Design the block that holds a ball screw's thrust bearings at the rear of an electric actuator's barrel. We need 300 a year.

Measure forward from its rear face, in mm. Two bearings, 52 across and 15 wide each, go in from behind and start at 4; their outer rings' end faces run from 45.5 to 51 across. A cover's 52 spigot fills the first 4 and clamps the outer rings, held by six M5 on a 63 circle, tightened to 3.5 N m. The 25 mm screw passes out in front. A belt box bolts on behind with four M10 on a 72 square.

The barrel starts at 45: 93 across, with an 82 seat 9.5 deep, an O-ring 78 x 2, and four M10 tie rods on the same 72 square, reaching 18 into the block. A rubber ring, 60 inside and 8 thick, rests on the plane at 52. 4 mm dowels: front (41.5, 21.5), rear (41.5, -21.5).

Thrust is 13.6 kN either way, 22 in a rare overrun. The barrel's air must breathe through an M8 filter plug. Indoors, oil mist.

The block has to keep bearings and barrel on one line and take 13.6 kN on a step. The step stands at 34, where the second bearing ends, and is 44 across, so it backs the whole ring face: 13,600 N on about 400 mm² is 34 MPa, and an overrun of 22 kN makes 55. The cover's screws press on the step too: at 3.5 N m an M5 pulls with about 3.5 kN, so the six add 21 kN, or 53 MPa. That makes 87 MPa at most, and 108 in an overrun. Aluminium 6061-T6 yields at about 275 and carries both.

I mill it 95 square, just over the barrel, bore it from behind and turn the spigot. A casting would need the same cuts. The 7 mm spigot puts the rubber ring's seat at 52, and a 60 mm nose 2 high centres the ring. The O-ring groove is 78.8 across, which leaves 1.6 for the 2 mm cord: a 20% squeeze.

Tie rods and box screws share four axes. Each end is threaded 21 deep, so the threads stay apart in the 45 mm length. The breather enters from below at 39, ahead of the bearings, so the air doesn't pass through them. Black anodising protects the outside.

The model, in CadQuery:

```python
"""Bearing block."""

import math
import cadquery as cq

FRAME, FRAME_CORNER = 95, 4  # end blocks: square, corner chamfer
EDGE = 0.5  # chamfer of edges, and lead-in
PLAY = 0.05  # comes off each spigot
PITCH = {3: 0.5, 4: 0.7, 5: 0.8, 6: 1, 8: 1.25, 10: 1.5}
CORE = {4: 3.3, 5: 4.2, 6: 5, 8: 6.8, 10: 8.5}
DOWEL_D = 4
DOWEL_DRILL = 3.8
DOWEL_SEAT = 3.98
DOWEL_DEPTH = 7
DOWEL_AT, PLATE_DOWEL = (41.5, 21.5), (41.5, -21.5)  # the first clocks the barrel, the second the belt box
BLOCK_L = 45
SEAT_D = 82
TIE_D, TIE_PATTERN = 10, 72
TIE_TAP = 21
BLOCK_SPIGOT = 7
NOSE_D, NOSE_L = 60, 2  # centres the buffer
ORING_GROOVE_D = 78.8
ORING_GROOVE_W = 2.7
ORING_Z = 2
BEARING_OD = 52
BEARING_W = 15
COVER_REACH = 4
STEP_Z, STEP_D = COVER_REACH + 2 * BEARING_W, 44
COVER_PCD = 63
COVER_SCREWS = 6
COVER_TAP = 16
VENT_Z, VENT_D, VENT_DEPTH, BREATHER_L = 39, 4, 14, 7


def square(side):
    return [(i * side / 2, j * side / 2) for i, j in ((1, 1), (-1, 1), (-1, -1), (1, -1))]


def circle(d, count, start=0):
    return [(d / 2 * math.cos(math.radians(start + 360 * k / count)), d / 2 * math.sin(math.radians(start + 360 * k / count))) for k in range(count)]


TIE_HOLES = square(TIE_PATTERN)
COVER_HOLES = circle(COVER_PCD, COVER_SCREWS)


def turned(points):
    """A turned piece, from (diameter, z) corners."""
    return cq.Workplane("XZ").polyline([(d / 2, z) for d, z in points]).close().revolve(360, (0, 0, 0), (0, 1, 0))


def ring(bore, outside, z0, z1):
    return turned([(bore, z0), (outside, z0), (outside, z1), (bore, z1)])


def face_plane(origin, normal):
    return cq.Workplane(cq.Plane(origin=origin, xDir=(1, 0, 0), normal=normal))


def drilled(body, face, points, d, depth):
    return body.copyWorkplane(face).pushPoints(points).hole(d, depth)


def tapped(body, face, points, d, depth):
    body = drilled(body, face, points, d, depth)
    return drilled(body, face, points, CORE[d], depth + 3 * PITCH[d])


def dowel_seat(body, face):
    body = body.copyWorkplane(face).pushPoints([(0, 0)]).cskHole(DOWEL_SEAT, DOWEL_D + 0.6, 90, DOWEL_DEPTH)
    return drilled(body, face, [(0, 0)], DOWEL_DRILL, DOWEL_DEPTH + 1)


def spigot_profile(length):
    """From the block's front face outward: the spigot in the barrel's seat, and the buffer's nose."""
    d = SEAT_D - PLAY
    return [(d, 0), (d, length - EDGE), (d - 2 * EDGE, length), (NOSE_D, length), (NOSE_D, length + NOSE_L - EDGE), (NOSE_D - 2 * EDGE, length + NOSE_L)]


BLOCK_BORE = [(BEARING_OD + 2 * EDGE, 0), (BEARING_OD, EDGE), (BEARING_OD, STEP_Z), (STEP_D, STEP_Z), (STEP_D, BLOCK_L + BLOCK_SPIGOT + NOSE_L)]

front = BLOCK_L + BLOCK_SPIGOT + NOSE_L
block = (
    cq.Workplane("XY")
    .box(FRAME, FRAME, BLOCK_L, centered=(True, True, False))
    .edges("|Z")
    .chamfer(FRAME_CORNER)
    .union(turned([(0, BLOCK_L), *[(d, BLOCK_L + z) for d, z in spigot_profile(BLOCK_SPIGOT)], (0, front)]))
    .cut(ring(ORING_GROOVE_D, SEAT_D, BLOCK_L + ORING_Z, BLOCK_L + ORING_Z + ORING_GROOVE_W))
    .cut(turned([(0, 0), *BLOCK_BORE, (0, front)]))
)

front_face = face_plane((0, 0, BLOCK_L), (0, 0, 1))
back_face = face_plane((0, 0, 0), (0, 0, -1))

# tie rods in front, the belt box's screws behind
block = tapped(block, front_face, TIE_HOLES, TIE_D, TIE_TAP)
block = tapped(block, back_face, TIE_HOLES, TIE_D, TIE_TAP)
block = tapped(block, back_face, COVER_HOLES, 5, COVER_TAP)

block = dowel_seat(block, face_plane((*DOWEL_AT, BLOCK_L), (0, 0, 1)))
block = dowel_seat(block, face_plane((*PLATE_DOWEL, 0), (0, 0, -1)))

# breather, and its way into the barrel
bottom = face_plane((0, -FRAME / 2, VENT_Z), (0, -1, 0))
block = drilled(block, bottom, [(0, 0)], 8, BREATHER_L + 3)
block = drilled(block, bottom, [(0, 0)], CORE[8], VENT_DEPTH)
block = drilled(block, bottom, [(0, 0)], VENT_D, FRAME / 2)

result = block
```
